Please design the one-litre reagent bottle that a hand-driven burette stands on. We need 2,000 a year.

It is 101 mm across and 225 mm high, with a GL45 neck: 45 x 4 thread and 30 mm mouth. A flat seal ring, 26 mm inside and 42 mm outside, is pulled down on the rim by a screw cap. The cap's thread runs from 5.6 to 20.6 mm above the end of its skirt, and the skirt reaches 20.6 mm below the rim.

The burette rises to 636 mm above the bench, so the bottle needs a steady foot. Someone forcing a handwheel while the bottle is held can push sideways with 71 N (1,500/21), 472 mm above the bench. The bottle is vented and sees no pressure.

Users must see the reagent and read what is left in steps of 100 mL. It holds acids, sodium hydroxide, iodine, permanganate, bleach or ethanol, and is steamed at 121 °C.

A litre of reagent has to stay visible under a tall instrument, in a bottle that also bears steam. I blow it in a mould from borosilicate glass 3.3, then anneal it. The glass is clear and expands little when heated. Sodium hydroxide etches it slowly, so that must be rinsed out.

The wall is 3 mm and the base 4 mm. The bottom corner is rounded 14 mm outside, which leaves a foot 73 mm across. A sharper corner would widen the foot, but blown glass thins there.

The foot alone is not steady enough. The bottle weighs about 0.5 kg with its centre 100 mm up, and the burette about 1 kg, 370 mm up. Nearly empty, their common centre is (0.5 x 100 + 1 x 370)/1.5 = 280 mm up, so they fall over at atan(36.5/280), about 7°; a laboratory instrument should bear 10°. That takes a foot 2 x 280 x tan 10° = 99 mm across, which a blown bottle of 101 mm can't have. So I ask the lead engineer for a base as a piece of its own: a ring at least 120 mm across, which gives atan(60/280), about 12°. It fits under the rounded corner, grips the wall up to 40 mm above the bench and leaves a gap 20 mm wide at the level marks. The bottle's foot still stands on the bench. Without this base the burette must not be used on the bottle.

The middle of the underside rises 2 mm, and the floor inside with it, so the bottle stands on a ring 68 to 73 mm across. Blown glass can sag there, and a flat underside would then rock.

The rim has a flat 5.2 mm wide for the seal ring. The thread lies 3 to 19 mm below it, and the bead under the thread clears the cap's skirt by 3.4 mm. The neck is 41 mm over a 30 mm bore, so a push of 71 N gives 71 x 280/4,830, about 4 MPa.

Nine level marks are ground 0.45 mm deep, leaving 2.5 mm of wall. They stand 14.1 mm apart: 7,088 mm² x 14.1 mm = 100 mL. The lowest is 19.5 mm up, where the bottle holds 100 mL above its raised floor.

The part in CadQuery (millimetres):

```python
"""Bottle."""

import cadquery as cq

BOTTLE_R, BOTTLE_H, BOTTLE_WALL = 50.5, 225, 3
GL45_D = 45
GL45_BORE = 30
NECK_R, NECK_THREAD = 21, (206, 222)
FOOT_R, FOOT_RISE = 34, 2  # the middle rises, so the bottle stands on a ring
BOTTLE_OUT = [(0, FOOT_RISE), (FOOT_R, 0), (BOTTLE_R, 0, 14), (BOTTLE_R, 146, 32), (NECK_R - 0.5, 186, 10), (NECK_R - 0.5, 192), (23.5, 196, 2), (23.5, 200.5, 1.5), (NECK_R, 201),
              (NECK_R, NECK_THREAD[0] - 1.5), (GL45_D / 2, NECK_THREAD[0]), (GL45_D / 2, NECK_THREAD[1]), (NECK_R, NECK_THREAD[1] + 1.5), (NECK_R, BOTTLE_H, 0.8), (GL45_BORE / 2, BOTTLE_H)]
BOTTLE_IN = [(0, 4 + FOOT_RISE), (FOOT_R, 4), (BOTTLE_R - BOTTLE_WALL, 4, 11), (BOTTLE_R - BOTTLE_WALL, 145, 29), (GL45_BORE / 2, 187, 14), (GL45_BORE / 2, BOTTLE_H + 1)]
TICKS = [19.5 + 14.1 * i for i in range(9)]  # every 100 mL
TICK_W = 1
TICK_DEPTH = 0.45


def section(points):
    """A half section through z from (r, z) points; a third number rounds that corner."""
    outline = cq.Wire.makePolygon([cq.Vector(p[0], p[1], 0) for p in points], close=True)
    sketch = cq.Sketch().face(outline)
    for r, z, radius in [p for p in points if len(p) == 3]:
        sketch = sketch.reset().vertices(cq.selectors.NearestToPointSelector((r, z, 0))).fillet(radius)
    return sketch.reset()


outside = cq.Workplane("XZ").placeSketch(section([*BOTTLE_OUT, (0, BOTTLE_H)])).revolve(360, (0, 0, 0), (0, 1, 0))
inside = cq.Workplane("XZ").placeSketch(section([*BOTTLE_IN, (0, BOTTLE_H + 1)])).revolve(360, (0, 0, 0), (0, 1, 0))
ticks = cq.Workplane("XY").pushPoints([(BOTTLE_R, 0, z) for z in TICKS]).box(2 * TICK_DEPTH, BOTTLE_R, TICK_W)

result = outside.cut(inside).cut(ticks)
```
